Inside a glazed cabin, a small air press stands at the edge of a rotary dial. Its head, the top of its valve block and most of its hoses need a cover, and you design the two walls of it that are still missing: the side at −y and the back.

Measure x outward from the dial's axis, y across, and z from the deck. The cover's top plate spans x 90 to 345 and y ±75, with its underside at z 605. The wall at +y is there already: 1.2 mm sheet, outer face at y 75, from x 90 to 343.8, reaching down to z 350. Inside, the valve block reaches x 340 and the hoses reach y −67. The ram works below z 322 and must stay in view. The side toward the dial stays open.

There is no load but a knock from a hand or tool. Six a year.

Two walls at a right angle can be one sheet with one fold, which saves a welded corner. I laser cut it from 1.2 mm steel DC01, the same as the wall that it meets, fold it, and powder coat it after welding.

The legs are 255 mm along x and 150 mm along y, so their outer faces end flush with the top plate. The back's inner face lies at x 343.8. That leaves 3.8 mm to the valve block, and the existing wall butts against it. The side's inner face at y −73.8 clears the hoses by 6.8 mm.

The sheet is 255 mm high, from z 605 down to 350, level with the other wall. Its lower edge stays 28 mm above the raised ram, so the punches can be watched. Welds along the top and down the far corner stiffen the thin sheet. It needs no holes.

CAD program (OpenSCAD, mm):

```openscad
// Press guard. Its lower edge is z = 0, which lies 350 above the deck; x and y are the brief's.

$fn = 96;

HOUSING_T = 1.2;
GUARD_X = [90, 345];
GUARD_W = 150;
GUARD_Z = [350, 605];

// Sheet that stands on z = 0, folded around the corner at high x and low y.
// The inside radius of the fold is the thickness unless given.
module folded(x, width, thickness, height, radius = undef) {
    inner = is_undef(radius) ? thickness : radius;
    outer = inner + thickness;

    // Its high x, low y corner is the centre of the fold.
    module core() {
        translate([x[0] - outer, -width / 2 + outer])
            square([x[1] - x[0], width]);
    }

    linear_extrude(height = height)
        intersection() {
            difference() {
                offset(r = outer) core();
                offset(r = inner) core();
            }
            // trims both free edges square
            translate([x[0], -width / 2 - thickness])
                square([x[1] - x[0] + thickness, width + thickness]);
        }
}

folded(GUARD_X, GUARD_W, HOUSING_T, GUARD_Z[1] - GUARD_Z[0]);
```
